Design the arm that carries one engine and propeller of a spraying hexacopter.

Measure from the inner end. Split clamps, 12 mm wide and bored 80 mm, grip it at 20 and 150 (hub) and at 770 and 870 (engine seat). A 4 mm dowel enters from straight below at 20. Another enters at 770, 10 degrees to one side of the bottom or the other, because engines lean alternately left and right; we want one arm for both.

Propeller thrust is up to 345 N at 820. A brace helps, but do not count on it for strength. A landing leg clamps on at 248 and pushes up with 1.16 kN. A petrol hose, a harness and two starter leads, 5 to 8 mm thick, run inside and come out at both ends. Spray and wet grass are normal. Mass matters: 360 arms a year, six on each aircraft.

Thrust acts 664 mm beyond the face of the second hub clamp, so the arm must take 345 × 0.664 = 229 N m there. The clamps set 80 mm outside. With a 1.5 mm wall the tube has a section modulus of 7.1 cm³ and works at 32 MPa, low for 6061-T6 under steady vibration. The leg gives only 107 N m.

The length is 876 mm, which ends flush with the outer face of the last clamp. Both ends stay open for the leads, and their edges are chamfered 0.3 mm inside and out so that they do not cut a hose.

Three 4.1 mm holes take the dowels: one at the root and two at the seat, 10 degrees either side of the bottom. One of that pair is used, so both leans share one arm. All three are drilled in one jig, since their angles to each other set the engine's lean. The tube is sawn, faced and powder coated. The three holes are plugged for coating, as 0.06 mm or more on each side would leave less than 4 mm for the dowel.

The part in CadQuery (millimetres):

```python
"""Arm. The inner end is at z = 0, the tube runs outward along +Z, and +X points straight down.

ARM_ROOT, ARM_TIP, ROTOR_R and ROOT_CLAMPS are measured from the aircraft's centre, 130 mm inside the inner end.
"""

import math
import cadquery as cq

ARM_D = 80
ARM_WALL = 1.5
ARM_ROOT = 130
ARM_TIP = 1006
ROTOR_R, CANT = 950, 10
ROOT_CLAMPS, SEAT_CLAMP = (150, 280), 50
DOWEL_D = 4
EDGE_BREAK = 0.3  # on cut edges that a hand meets
BOTH = (1, -1)


def polar(r, angle, z=0):
    return cq.Vector(r * math.cos(math.radians(angle)), r * math.sin(math.radians(angle)), z)


def bore(d, at, along, length):
    return cq.Workplane(cq.Plane(origin=at, xDir=(0, 0, 1), normal=along)).circle(d / 2).extrude(length)


ARM_HOLES = [(ROOT_CLAMPS[0], 0), *[(ROTOR_R - SEAT_CLAMP, s * CANT) for s in BOTH]]
length = ARM_TIP - ARM_ROOT

piece = (
    cq.Workplane("XY")
    .circle(ARM_D / 2)
    .circle(ARM_D / 2 - ARM_WALL)
    .extrude(length)
    .edges("%CIRCLE")
    .chamfer(EDGE_BREAK)
)
for r, a in ARM_HOLES:
    piece = piece.cut(bore(DOWEL_D + 0.1, polar(ARM_D / 2, a, r - ARM_ROOT), polar(-1, a), 3))

result = piece
```
